The mowing deck of a robot hangs from a short steel tower. Design the piece that joins the tower to the deck plate.

Datum is the tower's centre on the plate's upper face. The tower is box tube, 50 mm fore and aft by 80 across, with 4 mm walls, standing upright. The deck plate is 6 mm aluminium. Four M6 x 12 screws come up through it, 36 mm before and behind the centre and 43 mm to each side.

With the deck lifted clear of the ground, the joint carries 250 N and a forward tipping moment of 62 N m. At their lowest setting the cutter motors' flanges come within 60 mm of the centre line on each side, and their carrier passes 9 mm above the plate. It is damp under the hood. We need 4,000 a year.

The joint has 9 mm of height at most, so a flat plate under the tower suits it: 6 mm S355, laser-cut, tapped, welded to the tower and coated with it. It measures 90 x 104 mm and stays 8 mm inside the motor flanges.

The tipping moment pulls on two screws with 62 / 0.072 = 861 N, and half the weight adds 125 N: 493 N each. They stand 11 mm outside the tower's wall, so the plate bends with 10.8 N m over 104 mm of width: 104 x 6² / 6 = 624 mm3, and 17 MPa. The M6 threads are cut in the plate itself. The screws reach 6 mm into it, one diameter, and no nuts are needed beside the tower.

A 40 x 70 mm opening lies inside the tube. It saves 0.13 kg and still leaves the tube's whole wall seated on steel.

The part in CadQuery (millimetres):

```python
"""Tower foot. X points forward, Y left and Z up; the brief's datum lies at (529.2, 0, 168)."""

import cadquery as cq

SIDES = (1, -1)  # left, right
PLATE = 4
HEAVY = 6
TOWER_X = (504.2, 554.2)
TOWER_Y = 40
TOWER_SCREWS = [(TOWER_X[0] - 11, 43), (TOWER_X[1] + 11, 43)]
DECK_Z = 162  # underside of the deck plate
DECK_TOP = DECK_Z + HEAVY


def pairs(spots):
    """Each plan position on the left and on the right."""
    return [(x, s * y) for x, y in spots for s in SIDES]


(x0, y), (x1, _) = TOWER_SCREWS
middle = (sum(TOWER_X) / 2, 0, DECK_TOP)
inset = PLATE + 1

foot = (
    cq.Workplane("XY", origin=middle)
    .rect(x1 - x0 + 18, 2 * (y + 9))
    .extrude(HEAVY)
    .edges("|Z")
    .fillet(8)
)
window = (
    cq.Workplane("XY", origin=middle)
    .rect(TOWER_X[1] - TOWER_X[0] - 2 * inset, 2 * (TOWER_Y - inset))
    .extrude(HEAVY)
    .edges("|Z")
    .fillet(10 - inset)
)
screws = (
    cq.Workplane("XY", origin=(0, 0, DECK_TOP))
    .pushPoints(pairs(TOWER_SCREWS))
    .circle(3)
    .extrude(HEAVY)
)

result = foot.cut(window).cut(screws)
```
